Two of these levers, 4,000 a year, close a small air gripper, each swinging 27° inward on a 2.02 mm steel pin in a 4.5 mm slot; one design must fit both sides. Taking the pin as datum with x outward and z up, a domed piston nose of 5.5 mm radius pushes outward with up to 40 N at z = 11.5, touching at x = 0.5 when open, and a 4.2 mm spring centred at z = −4.2 bears outward at x = 0.9 with 8 to 11 N. The housing offers an open stop through (0.9, 7) leaning out 30° and a shut stop through (−3.3, −7.5) leaning out 7°. A rubber pad, 20 × 15 mm, needs its back upright at x = 10.5, centred at z = −19.2; its four studs, 9.4 mm apart in height and 7.2 mm across, have 3 mm necks 1.7 mm long and 3.8 mm heads.

The piston's push bends the tail, which is thinnest at its neck, 1.38 mm. The stress peaks just under that, where it is 1.42 mm thick, and can reach 40 × 3.5 / (4.3 × 1.42² / 6) = 97 MPa on every stroke, so I choose 7075-T6 for its fatigue strength.

Milling from bar cuts the outline, eye, tail face and spring seat in one set-up, which keeps them true to each other; anodising follows. The lever is 4.3 mm thick, 0.1 mm clear a side, and centred on the pad plate, so turning the jaw round makes it the opposite one.

A land on the tail meets the open stop, and a heel leaning 20° lies flat on the shut stop after the 27° swing. The spring sits on a 0.5 mm radius ridge, which rocks on its end and doesn't bend it. The plate is 3.5 mm thick; 1.8 mm counterbores leave 1.7 mm for the stud necks to grip.

The part in FreeCAD (millimetres):

```python
"""Jaw. Tail, hub, offset arm and pad plate in one. Origin: the pivot."""

import math
import FreeCAD as App
import Part
from FreeCAD import Vector

PIVOT_X, PIVOT_DEPTH = 7, 17.5
LIP_X = 7.9
LIP_DEPTH = 10.5
WEB_LEAN = 30
SWING = 27  # leaves 0.3 between the pads' lower ends
LEVER_T, JAW_EDGE = 4.3, 0.1
EYE_D, EYE_MOUTH_D = 2.07, 2.7  # reamed to run on the pin
JAW_OUT, JAW_REACH = 14, 29.2
PLATE_L, PLATE_W, PLATE_T = 20.7, 15, 3.5
SHOULDER_DROP, SHOULDER_R, ARM_SLOPE, ARM_ROOT_R = 5.4, 2, 10, 3
ARM_DROP, ARM_CORNER_R = 8.2, 0.3
BACK_X, KNEE_Z, KNEE_R, TAIL_LEAN, TAIL_TOP = 3.6, 3, 5, 11, 12.6
TAIL_FACE_FOOT, TAIL_NECK_Z = 9.7, 7.9
STOP_LAND_Z, FLANK_LEAN = 5.5, 21  # below the land the flank stands clear of the open stop
HEEL_X, HEEL_LEAN, HEEL_R = 0.5, 20, 0.8
RELIEF_R, TIP_R = 1.6, 0.5
SPRING_DROP, NOTCH_W, NOTCH_R = 4.2, 4.5, 0.8  # the notch between hub and heel takes the spring's end
RIDGE_DROP, RIDGE_R, RIDGE_FLANK = 4.1, 0.5, 35  # the spring's seat, which rocks on its end and so doesn't bend it
RECESS_D = 5.2
RECESS_DEPTH, STUD_HOLE_D, STUD_MOUTH_D = 1.8, 3, 3.6
PAD_L = 20
STUD_PITCH_L, STUD_PITCH_W = 9.4, 7.2
PISTON_L = 7.5
SPRING_FITTED = 15.8
TAIL_FACE_X = PISTON_L - PIVOT_X
RIDGE_X = SPRING_FITTED / 2 - PIVOT_X + RIDGE_R
SEAT_X, SEAT_Z = JAW_OUT - PLATE_T, PAD_L / 2 - JAW_REACH  # middle of the pad's seat on the jaw


def slope(degrees):
    return math.tan(math.radians(degrees))


def turned(x, y, degrees):
    return App.Rotation(Vector(0, 0, 1), degrees).multVec(Vector(x, y, 0))


def crossing(a, lean_a, b, lean_b):
    """Where two lines meet; each runs through a point and leans outward from upright by its angle."""
    rise = (b.x - a.x + (a.y - b.y) * slope(lean_b)) / (slope(lean_a) - slope(lean_b))
    return a.x + rise * slope(lean_a), a.y + rise


def rounded_outline(corners):
    """A face in the XZ plane through corners (x, z, radius)."""
    points = [Vector(x, 0, z) for x, z, _ in corners]
    bends = []
    for i, (_, _, radius) in enumerate(corners):
        corner = points[i]
        if not radius:
            bends.append((corner, None, corner))
            continue
        back = (points[i - 1] - corner).normalize()
        ahead = (points[(i + 1) % len(points)] - corner).normalize()
        half = back.getAngle(ahead) / 2
        reach = radius / math.tan(half)
        middle = corner + (back + ahead).normalize() * (radius / math.sin(half) - radius)
        bends.append((corner + back * reach, middle, corner + ahead * reach))

    edges = []
    for i, (start, middle, end) in enumerate(bends):
        edges.append(Part.LineSegment(bends[i - 1][2], start).toShape())
        if middle is not None:
            edges.append(Part.Arc(start, middle, end).toShape())
    return Part.Face(Part.Wire(edges))


def jaw_corners():
    """The jaw's side outline. Open, a land on its tail lies on the housing's open stop; shut, its heel lies on the shut stop."""
    lip_x, lip_z = LIP_X - PIVOT_X, PIVOT_DEPTH - LIP_DEPTH
    hub_r = SPRING_DROP - NOTCH_W / 2
    # The ridge faces the spring squarely at half swing; the notch's floor lies along the spring when shut
    upper_lean, lower_lean = RIDGE_FLANK - SWING / 2, -RIDGE_FLANK - SWING / 2
    upper, lower = (Vector(RIDGE_X, -RIDGE_DROP, 0) - turned(RIDGE_R, 0, -lean) for lean in (upper_lean, lower_lean))
    floor, floor_lean = turned(0, -SPRING_DROP - NOTCH_W / 2, SWING), 90 - SWING
    return [
        (SEAT_X, -JAW_REACH, 0),
        (JAW_OUT, -JAW_REACH, 0),
        (JAW_OUT, -SHOULDER_DROP, SHOULDER_R),
        (BACK_X, (JAW_OUT - BACK_X) * slope(ARM_SLOPE) - SHOULDER_DROP, ARM_ROOT_R),
        (BACK_X, KNEE_Z, KNEE_R),
        (BACK_X - (TAIL_TOP - KNEE_Z) * slope(TAIL_LEAN), TAIL_TOP, TIP_R),
        (TAIL_FACE_X, TAIL_TOP, TIP_R),
        (TAIL_FACE_X, TAIL_FACE_FOOT, TIP_R),
        (lip_x + (TAIL_NECK_Z - lip_z) * slope(WEB_LEAN), TAIL_NECK_Z, RELIEF_R),
        (lip_x + (STOP_LAND_Z - lip_z) * slope(WEB_LEAN), STOP_LAND_Z, 0),
        (-hub_r * slope(45 + FLANK_LEAN / 2), -hub_r, hub_r),
        (upper.x - (hub_r + upper.y) * slope(upper_lean), -hub_r, NOTCH_R),
        (*crossing(upper, upper_lean, lower, lower_lean), RIDGE_R),
        (*crossing(lower, lower_lean, floor, floor_lean), NOTCH_R),
        (*crossing(floor, floor_lean, Vector(HEEL_X, -ARM_DROP, 0), -HEEL_LEAN), 0),
        (HEEL_X, -ARM_DROP, HEEL_R),
        (SEAT_X, -ARM_DROP, ARM_CORNER_R),
    ]


def side_edges(shape, width):
    """The edges of a part's front and back faces."""
    return [e for e in shape.Edges if abs(abs(e.CenterOfMass.y) - width / 2) < 1e-5]


lever = rounded_outline(jaw_corners())
lever.translate(Vector(0, LEVER_T / 2, 0))
jaw = lever.extrude(Vector(0, -LEVER_T, 0))
jaw = jaw.makeChamfer(JAW_EDGE, side_edges(jaw, LEVER_T))

# Pad plate
plate = Part.makeBox(PLATE_T, PLATE_W, PLATE_L, Vector(SEAT_X, -PLATE_W / 2, -JAW_REACH))
jaw = jaw.fuse(plate).removeSplitter()
jaw = jaw.makeChamfer(JAW_EDGE, side_edges(jaw, PLATE_W))

# Stud holes: recessed outside, with a lead-in on the pad's side
along_x = Vector(1, 0, 0)
for y in (-STUD_PITCH_W / 2, STUD_PITCH_W / 2):
    for z in (SEAT_Z - STUD_PITCH_L / 2, SEAT_Z + STUD_PITCH_L / 2):
        seat = Vector(SEAT_X, y, z)
        jaw = jaw.cut(Part.makeCylinder(RECESS_D / 2, RECESS_DEPTH, Vector(JAW_OUT, y, z), -along_x))
        jaw = jaw.cut(Part.makeCylinder(STUD_HOLE_D / 2, PLATE_T, seat, along_x))
        jaw = jaw.cut(Part.makeCone(STUD_MOUTH_D / 2, 0, STUD_MOUTH_D / 2, seat, along_x))

# Eye
jaw = jaw.cut(Part.makeCylinder(EYE_D / 2, 2 * LEVER_T, Vector(0, -LEVER_T, 0), Vector(0, 1, 0)))
for side in (1, -1):
    mouth = Vector(0, side * LEVER_T / 2, 0)
    jaw = jaw.cut(Part.makeCone(EYE_MOUTH_D / 2, 0, EYE_MOUTH_D / 2, mouth, Vector(0, -side, 0)))

result = jaw.removeSplitter()
Part.show(result)
```
